- The bending link of a robot wrist: it swings ±125° about A5 and carries the tool's turning axis A6. One per robot, 300 a year.
- Datum: crossing of forearm axis and A5; x towards the tool, y along A5.
- Straddles a neck whose drum is 120 mm across and 116 wide. The neck carries two buffers at x = -122, above and below, their faces 60 mm from its axis.
- A5 reducer: case 160 mm, 200 mm flange on a face at y = 100, sixteen M8 on a 180 circle. A round cap covers it from y = 124.
- A6 reducer: case 146 mm on a face at x = 172, twelve M8 on a 170 circle.
- Two bearing sleeves along y, at x = 0 and 105: 50 mm body, 76 mm flange seated at y = -88, four M5 on a 63 circle.
- Outside them runs a train of three gears, each 57.5 mm across, in oil under a cover that seats at y = -118 and is hollowed 8 mm for the pin's head and the gears' screws. The middle gear turns on a 20 mm pressed pin.
- A5's mastering gauge: its post has an 8 mm shank, pressed 10 mm deep into a face at x = -92 that looks away from the tool, at y = -72, z = 0.
- Peak torque: 1,800 N m on A5.

Mass at the hand loads every axis behind it, so this is an A356 sand casting. One smooth skin turns from the round A5 rim to the round A6 face, and a core leaves the fork open.

The cheeks stand 124 mm apart, 4 mm clear of the drum on each side. The crotch has two flanks at 54° to the x axis, about 60 mm from A5. At 126°, one degree past the range, a flank lies flat on a buffer.

The gear case on the other side has a pocket 22 mm deep, with rounded ends that follow the gears. Both sleeve seats and the pin's blind hole are bored from this side, so the centre distances of 52.5 mm come from one set-up. The front sleeve's bore runs on across the A6 axis to let its bevel gears meet.

The A5 and A6 seats are bored from their own sides. Two oil plugs enter the gear case from its long edges.

CAD program (build123d, mm):

```python
"""Swing housing."""

import math
from types import SimpleNamespace as Sizes
from typing import NamedTuple
from build123d import *

class Holes(NamedTuple):
    """Holes at points of a plane whose z looks out of the metal. kind: drill, ream or tap; sink: diameter and depth of a counterbore; fine: a fine pitch; cone: another drill point than the usual."""
    plane: Plane
    points: list
    d: float
    depth: float
    kind: str = "drill"
    through: bool = False
    sink: tuple = (0, 0)
    fine: float = 0
    cone: float = 0

    @property
    def pitch(self):
        return (self.fine or PITCH[self.d]) if self.kind == "tap" else 0


def polar(radius, angle):
    return radius * math.cos(math.radians(angle)), radius * math.sin(math.radians(angle))


def circle_of(radius, count, start=0.0):
    return [polar(radius, start + 360 * k / count) for k in range(count)]


def oblong(x0, x1, y0, y1, r=0):
    return [(x0, y0, r), (x1, y0, r), (x1, y1, r), (x0, y1, r)]


def facing(way, x=0.0, y=0.0, z=0.0):
    """The plane through a point that looks along an axis. Its own x is the piece's x (y where it looks along x)."""
    normal = [0, 0, 0]
    normal["xyz".index(way[1])] = 1 if way[0] == "+" else -1
    return Plane((x, y, z), x_dir=(0, 1, 0) if way[1] == "x" else (1, 0, 0), z_dir=normal)


def radial(plane, angle, radius):
    """The plane that looks outward at an angle and a radius of another."""
    return Plane(plane.location * Rot(0, 0, angle) * facing("+x", radius).location)


def oil_way(plane, angle, outside, inside, gallery=0):
    """A plug's thread, and the gallery under it if the wall is thick, from one radius to another in a plane."""
    mouth, length = radial(plane, angle, outside), outside - inside + 1
    port = Holes(mouth, [(0, 0)], 14, 16 if gallery else length, "tap", not gallery)
    return (port, Holes(mouth.offset(-port.depth), [(0, 0)], gallery, length - port.depth, through=True)) if gallery else (port,)


PITCH = {3: 0.5, 4: 0.7, 5: 0.8, 6: 1, 8: 1.25, 10: 1.5, 12: 1.75, 14: 1.5, 16: 2, 18: 1.5, 20: 2.5, 22: 1.5, 24: 3, 25: 1.5}
DRILL_POINT = 140
TAP_RUN_OUT = 3
LEAD_IN = 0.5
REDUCERS = {
    "A1": Sizes(carrier=360, length=135, pilot=130, case=(410, 8, 130), flange=(490, 47, 67), case_bolts=(228, 20, 12, 9), carrier_bolts=(150, 16, 16, 0),
                bearing=(392, 30), way=[(50, -5), (50, 20), (63, 20), (63, 135)], shaft=[(52, 22), (62.5, 22), (62.5, 233), (60.045, 233), (60.045, 255), (52, 255)], key=(120, 12, 3, 234, 254)),
    "A2": Sizes(carrier=320, length=130, pilot=100, case=(370, 5, 126), flange=(440, 16, 38), case_bolts=(203, 30, 12, 6), carrier_bolts=(132, 16, 16, 11.25),
                bearing=(352, 28), way=[(28, -5), (28, 130)], shaft=[(0, 16), (16.02, 16), (16.02, -22), (27, -22), (27, 132.5), (0, 132.5)], key=None),
    "A3": Sizes(carrier=260, length=112, pilot=162, case=(290, 5, 108), flange=(344, 16, 36), case_bolts=(159, 30, 10, 6), carrier_bolts=(108, 15, 12, 28),
                bearing=(279, 22), far_seal=8, way=[(48, -5), (48, 96), (35, 96), (35, 112)], shaft=[(38, -36), (45.045, -36), (45.045, -14), (47.5, -14), (47.5, 94), (38, 94)], key=(90, 12, 3, -35, -15)),
    "A4": Sizes(carrier=186, length=112, pilot=72, case=(212, 100, 117), flange=(250, 12, 112), case_bolts=(114, 20, 10, 0), carrier_bolts=(80, 12, 10, 0),
                bearing=(206, 20), way=[(20, -5), (20, 8), (29, 8), (29, 112)], shaft=[(20, 10), (28.5, 10), (28.5, 122), (26.035, 122), (26.035, 138), (20, 138)], key=(52, 8, 3, 123, 137)),
    "A5": Sizes(carrier=126, length=64, pilot=72, case=(160, 5, 62), flange=(200, 42, 56), case_bolts=(90, 16, 8, 11.25), carrier_bolts=(48, 12, 10, 0),
                bearing=(148, 12), way=[(19, -5), (19, 64)], shaft=[(0, -33), (16.03, -33), (16.03, -21), (18.5, -21), (18.5, 65.5), (0, 65.5)], key=(32, 6, 1.5, -32, -22)),
    "A6": Sizes(carrier=120, length=58, pilot=80, case=(146, 4, 56), flange=(192, 13, 25), case_bolts=(85, 12, 8, 15), carrier_bolts=(49, 12, 8, 15),
                bearing=(137, 11), way=[(0, -5), (0, 12), (11, 12), (11, 58)], shaft=[(0, 14), (10.5, 14), (10.5, 68), (6.015, 68), (6.015, 78), (0, 78)], key=(12, 4, 1.5, 69, 77)),
}
CASE_BOLTS = {a: circle_of(*r.case_bolts[:2], r.case_bolts[3]) for a, r in REDUCERS.items()}
IDLER_PIN_SEAT = [(19.96, 16)]
CARTRIDGE_HOLES = Holes(facing("+z", z=94), circle_of(31.5, 4, 45), 5.5, 6, through=True)
A5_POST_HOLE = Holes(facing("-x", -92, -72), [(0, 0)], 8, 12, "ream", cone=118)  # for the pressed post of A5's mastering gauge
FORK_GAP, RING_R, CROSS_AT = 62, 116, 105
RING_FACE, CASE_FACE, A6_FACE = facing("+y", y=100), facing("-y", y=-118), facing("+x", 172)
SWING_RIM, BARREL_R, ROUND = facing("+y", y=124), 98, 0.552
SWING_ROWS = [(0, 56, 288, RING_R), (13, 44, 302, 119), (32, 32, 326, 116), (58, 26, 270, 105), (90, 26, 222, BARREL_R)]  # about the line where the rim's plane meets the face of A6: angle, from, to, half height
CROTCH, CROTCH_ROUND = [(-200, -150), (183, -150), (100, -36), (100, 36), (183, 150), (-200, 150)], 30
RIM_BORE = SWING_RIM, [(REDUCERS["A5"].flange[0] + 1, SWING_RIM.origin.Y - RING_FACE.origin.Y)]
GEAR_CASE_PLAN, GEAR_POCKET, GEAR_POCKET_DEEP = oblong(-74, 170, -77, 77, 72), oblong(-57, CROSS_AT + 57, -57, 57, 57), 22
GEAR_FLOOR = CASE_FACE.origin.Y + GEAR_POCKET_DEEP
SWING_BORES = [(RING_FACE, [(REDUCERS["A5"].case[0], 38)]), (A6_FACE, [(REDUCERS["A6"].case[0], 35), (50, 60)]),
               (facing("-y", 0, GEAR_FLOOR), [(77, 8), (50, 34)]), (facing("-y", CROSS_AT, GEAR_FLOOR), [(77, 8), (50, 123)])]
SIDE_IDLER_SEAT = facing("-y", CROSS_AT / 2, GEAR_FLOOR), IDLER_PIN_SEAT
RING_HOLES = Holes(RING_FACE, CASE_BOLTS["A5"], 8, 38, "tap", True)
CAP_HOLES = Holes(SWING_RIM, circle_of(108, 6, 30), 5, 14, "tap")
A6_CASE_HOLES = Holes(A6_FACE, CASE_BOLTS["A6"], 8, 20, "tap")
CARTRIDGE_SCREWS = Holes(facing("-y", y=-88), [(x + x0, y) for x0 in (0, CROSS_AT) for x, y in CARTRIDGE_HOLES.points], 5, 12, "tap")
COVER_SCREWS = Holes(CASE_FACE, [(x, s * z) for x, z in ((-46, 46), (22, 67), (83, 67), (140, 54)) for s in (-1, 1)], 5, 14, "tap")
A5_OIL_WAYS = [oil_way(facing("-y", CROSS_AT / 2, -104), angle, 79, 56) for angle in (90, -90)]  # the whole wrist shares one fill of oil


def outline(corners):
    """A face from corners (x, y) or (x, y, radius)."""
    spans = []
    for k, (x, y, *r) in enumerate(corners):
        here = Vector(x, y)
        back, on = ((Vector(*corners[i % len(corners)][:2]) - here).normalized() for i in (k - 1, k + 1))
        half = math.radians(back.get_angle(on)) / 2
        if r and r[0]:
            leg = r[0] / math.tan(half)
            spans.append((here + back * leg, here + (back + on).normalized() * (r[0] / math.sin(half) - r[0]), here + on * leg))
        else:
            spans.append((here,))
    edges = []
    for span, following in zip(spans, spans[1:] + spans[:1]):
        if len(span) == 3:
            edges.append(Edge.make_three_point_arc(*span))
        if (following[0] - span[-1]).length > 1e-6:
            edges.append(Edge.make_line(span[-1], following[0]))
    return Face(Wire(edges))


def spin(profile, plane=Plane.XY, mode=Mode.ADD):
    """Revolves a profile of (radius, height) corners about the plane's normal."""
    return revolve(plane.location * Plane.XZ.location * outline(profile), Axis(plane.origin, plane.z_dir), mode=mode)


def prism(corners, z0, z1, plane=Plane.XY, mode=Mode.ADD):
    return extrude(plane.offset(z0).location * outline(corners), z1 - z0, dir=plane.z_dir, mode=mode)


def blend(stations, plane=Plane.XY, mode=Mode.ADD):
    """Lofts straight from outline to outline: (height, corners)."""
    return loft([plane.offset(z).location * outline(corners) for z, corners in stations], ruled=True, mode=mode)


def bore(plane, steps):
    """A stepped bore under the plane: (diameter, depth) from the mouth inward, with a lead-in at the mouth."""
    r = steps[0][0] / 2
    profile, top = [(0, 0), (r + LEAD_IN, 0)], LEAD_IN
    for d, depth in steps:
        profile += [(d / 2, -top), (d / 2, -depth)]
        top = depth
    spin([*profile, (0, -top)], plane, Mode.SUBTRACT)


def drill(*patterns):
    """Cuts hole patterns. A blind hole ends in the drill's point."""
    tools = []
    for h in patterns:
        r, end = h.d / 2, h.depth
        profile = [(0, 0), *([(h.sink[0] / 2, 0), (h.sink[0] / 2, -h.sink[1])] if h.sink[0] else []), (r, -h.sink[1]), (r, -end)]
        if not h.through and h.kind != "drill":
            r, deeper = (r - h.pitch / 2, TAP_RUN_OUT * h.pitch) if h.kind == "tap" else (r - 0.25, 0.02 if h.cone else 1)
            profile += [(r, -end), (r, -end - deeper)]
            end += deeper
        point = 0 if h.through else r / math.tan(math.radians((h.cone or DRILL_POINT) / 2))
        tool = Solid.revolve(Plane.XZ.location * outline([*profile, (0, -end - point)]), 360, Axis.Z)
        tools += [h.plane.location * Pos(x, y) * tool for x, y in h.points]
    add(tools, mode=Mode.SUBTRACT)


def section(x, y0, y1, z0, z1, full, side, draft=0.04):
    """A cast section across x, widest at the parting z = 0. full: 0.55 is an ellipse, 1 nearly square. side = 1 keeps the upper half."""
    y, edges = (y0 + y1) / 2, []
    for z in (z1,) if side else (z1, z0):
        for edge in (y0, y1):
            lean = math.copysign(draft * z, edge - y)
            edges.append(Edge.make_bezier((x, edge, 0), (x, edge - lean * full, z * full), (x, y + (edge - lean - y) * full, z), (x, y, z)))
    return Wire(edges + [Edge.make_line((x, y0, 0), (x, y1, 0))] * side)


def swing_body(stock=0):
    side, hinge_line = facing("-y"), Pos(A6_FACE.origin.X, SWING_RIM.origin.Y)
    with BuildPart() as body:
        add(Solid.make_loft([hinge_line * Rot(0, 0, 90 + angle) * section(0, near, far, -half, half, ROUND, 0, 0.01) for angle, near, far, half in SWING_ROWS]))
        prism(CROTCH, -FORK_GAP, FORK_GAP, side, Mode.SUBTRACT)
        slopes = [face for face in body.faces().filter_by(GeomType.PLANE) if 0.1 < abs(face.normal_at().Z) < 0.9]
        fillet([edge for face in slopes for edge in face.edges() if edge.geom_type != GeomType.LINE], CROTCH_ROUND)
        if stock:
            for plane, r in ((SWING_RIM, RING_R), (A6_FACE, BARREL_R)):
                spin([(0, 0), (r - 0.5, 0), (r - 0.7, stock), (0, stock)], plane)
        spin([(0, -70), (32, -70), (33, 0), (32, 36, 12), (0, 36)], facing("+y", CROSS_AT))
        blend([(y, oblong(A5_POST_HOLE.plane.origin.X, -50, -half, half, 2)) for y, half in ((FORK_GAP, 13), (84, 12))], side)
        extrude(side.offset(FORK_GAP).location * outline([(x + math.copysign(1.2, x), z + math.copysign(1.2, z), r + 1.2) for x, z, r in GEAR_CASE_PLAN]),
                -CASE_FACE.origin.Y - FORK_GAP + stock, dir=side.z_dir, taper=1.2)
    return body.part


with BuildPart() as housing:
    add(swing_body())
    prism(GEAR_POCKET, -GEAR_POCKET_DEEP, 0, CASE_FACE, Mode.SUBTRACT)
    for seat in (RIM_BORE, *SWING_BORES, SIDE_IDLER_SEAT):
        bore(*seat)
    drill(RING_HOLES, CAP_HOLES, A6_CASE_HOLES, CARTRIDGE_SCREWS, COVER_SCREWS, A5_POST_HOLE)
    for holes in zip(*A5_OIL_WAYS):
        drill(*holes)

result = housing.part
```
